Inside a waiter robot's shoulders, this part joins both arms to the mast and carries the head. With its centre as datum, 8 mm thick arm plates, 84 mm fore and aft by 30 mm high, close its ends at x = ±175.5, and the tips of their M8 screws stand 3 mm inward at 22 mm before and behind the centre; a 72 mm square saddle meets it from below and a 20 mm head post and a 116 mm neck ring from above, 30 mm apart, and two cable connectors with 26 by 9 mm feet sit on its rear at x = ±113. Each arm brings 80 N down and 31 N m of twist, both the same way, doubled if a guest leans on the trays, in each of 200 robots a year.

Twist governs, so a closed section is right: 30 by 30 mm square tube, sawn to 351 mm. It fills the height between saddle and post, gives the connectors a flat back, and clears the screw tips by 18 − 15 = 3 mm.

Shear from twist is low: 31,000 / (2 × 27.5² × 2.5) = 8 MPa. The weak place is the saddle. It holds only the tube's underside, so the twist bends the wall beside the welds. I estimate 93 MPa there in service and 190 MPa when a guest leans, against a yield of 235. That is to be tested.

This sets the 2.5 mm wall. Wall bending goes with the square of thickness, so 1.5 mm would see 2.8 times as much and yield. Mild steel welds readily to the saddle, the post and the arm plates, and stock tube needs nothing but two saw cuts.

The model, in CadQuery:

```python
"""Crossbar, drawn on end: its length, the brief's x, runs along z from 0 to 351, so the brief's datum is at z = 175.5."""

import cadquery as cq

ARM_X = 201
ARM_TUBE = 25
THICK = 5
MAST = 30
CROSSBAR_WALL, CROSSBAR_R = 2.5, 5  # EN 10219; the arms twist it against the saddle's two welds, which hold only its underside
END_PLATE_T = 8
SHOULDER_X = ARM_X - ARM_TUBE / 2 - THICK
CROSSBAR_LENGTH = 2 * (SHOULDER_X - END_PLATE_T)
size = MAST
wall = CROSSBAR_WALL
length = CROSSBAR_LENGTH
corner = CROSSBAR_R

bore = (
    cq.Workplane("XY")
    .rect(size - 2 * wall, size - 2 * wall)
    .extrude(length)
    .edges("|Z")
    .fillet(corner - wall)
)

tube = (
    cq.Workplane("XY")
    .rect(size, size)
    .extrude(length)
    .edges("|Z")
    .fillet(corner)
    .cut(bore)
)

result = tube
```
